The base joint of a ceiling-hung robot arm ends in a round cap 190 mm across. A cover must close it and hold the still half of an angle sensor. Heights run outward from the cap's face.

- The cap has a centring recess 140 mm across and 2 deep.
- A collar 128 mm across turns inside, up to 13 mm high.
- The sensor's turning half sits on the shaft from 22 to 38 mm. Its still half is 37 mm across and 16 long, and must be concentric and clocked.
- A 10 mm dowel hole in the cap, at 0° on a 170 mm circle, is free for 6 mm.
- The only threads are twelve M10 in the housing, on the same circle from 15°, starting 18 mm below the face. They also hold the cap, which oil can push outward with 280 kN.
- The lead leaves by an M12×1 panel socket.
- The cell is dusty and hosed down; the sensor is potted and may get wet. Ten covers a year.

Since the cap's own screws are the only threads, the cover goes under their heads and becomes part of that joint. That calls for a solid ring at the rim, 29 mm wide, not a thin shell.

It is turned from 7075-T6 bar in two chuckings. A 139.94 mm spigot, 1.8 mm long, centres it in the cap. The room inside is 132 mm across, which clears the collar by 2 mm all round, and its roof starts at 22 mm, where the sensor does. The sensor's 37 mm seat is sunk 16 mm into that roof, so spigot and seat share one axis. Total height is 44 mm, which leaves at least 4 mm over the sensor. A dowel pressed 19 mm deep stands out 5 mm and clocks the cover.

The weak spot is under the sunk screw heads. Each screw carries 280 / 12 = 23.3 kN on 106 mm², or 220 MPa, against about 275 for the yield of 6061, the usual alloy. That would give the tightening torque narrow limits: each screw needs 23.3 kN to hold the cap, and 6061 yields at 275 × 106 = 29.2 kN, which is 11% either side of the middle. A torque wrench scatters by about 25%. Hence the 7075-T6, which even at this thickness yields at about 400 MPa and so bears 42 kN. The torque is set for about 32 kN, which the wrench's scatter spreads from 24 to 40 kN, and must still be tested. 7075 stands water less well than 6061, so the cover is anodised.

CAD program (OpenSCAD, mm):

```openscad
// Sensor cover, of 7075-T6: 6061 could yield under the screw heads.

$fn = 96;
eps = 0.01;

CLEAR = 11;  // ISO 273 medium
HEAD = 16;  // ISO 4762
SOCKET = 12;  // IEC 61076-2-101 M12 connector
LEAD_IN = 0.5;
RUN = 0.06;
DOWEL_GRIP = 0.03;

bore = 150;
outside = 190;
circle_d = 170;
screw = 10;
screws = 12;
phase = 15;
cap_dowel = 0;
thrust = 130;

CAP_DOWEL_L = 24;  // length of a cap's dowels; they are as thick as its screws
RESOLVER_D = 37;
RESOLVER_H = 16;
SPIGOT_L = 2;
COVER_H = 44;
COVER_ROOM = 22;

cover_spigot = thrust + 10;
room = thrust / 2 + 1;
spigot = (cover_spigot - RUN) / 2;
seat = RESOLVER_D / 2;
floor_z = COVER_ROOM + RESOLVER_H;
dowel_depth = CAP_DOWEL_L - 5;

module body() {
    low = 0.2 - SPIGOT_L;
    edge = 0.3;
    rotate_extrude($fn = 360)
        polygon([
            [room, low + LEAD_IN], [room + LEAD_IN, low],
            [spigot - edge, low], [spigot, low + edge],
            [spigot, 0],
            [outside / 2 - LEAD_IN, 0], [outside / 2, LEAD_IN],
            [outside / 2, COVER_H - LEAD_IN], [outside / 2 - LEAD_IN, COVER_H],
            [0, COVER_H], [0, floor_z + 2],
            [seat - 2, floor_z + 2], [seat - 2, floor_z],
            [seat, floor_z],
            [seat, COVER_ROOM + LEAD_IN], [seat + LEAD_IN, COVER_ROOM],
            [room, COVER_ROOM]
        ]);
}

module clearance(through, sink) {
    translate([0, 0, -eps])
        cylinder(d = CLEAR, h = through + 2 * eps);
    translate([0, 0, through - sink])
        cylinder(d = HEAD + 1, h = sink + eps);
}

// A dowel is pressed into one piece; the other is reamed a size larger, and comes off.
// A blind hole ends in the drill's point; one with a lead-in is a fit, H7.
module reamed(d, depth, lead_in = 0.3) {
    size = d - DOWEL_GRIP;
    drill = round((size - 0.1) * 10) / 10;
    rotate_extrude()
        polygon([
            [0, -eps], [size / 2 + lead_in, -eps],
            [size / 2 + lead_in, 0], [size / 2, lead_in],
            [size / 2, depth + 1], [drill / 2, depth + 1],
            [drill / 2, depth + 2], [0, depth + 2 + 0.3 * drill]
        ]);
}

difference() {
    body();

    // cap screws
    for (k = [0 : screws - 1])
        rotate([0, 0, phase + 360 * k / screws])
            translate([circle_d / 2, 0, 0])
                clearance(COVER_H, screw);

    // It stands 5 out of the cover, in the free end of a dowel's hole in the cap.
    rotate([0, 0, cap_dowel])
        translate([circle_d / 2, 0, 0])
            reamed(screw, dowel_depth);

    // connector socket
    rotate([0, 0, 220])
        translate([bore / 2 - 16, 0, COVER_ROOM - eps])
            cylinder(d = SOCKET, h = COVER_H - COVER_ROOM + 2 * eps);
}
```
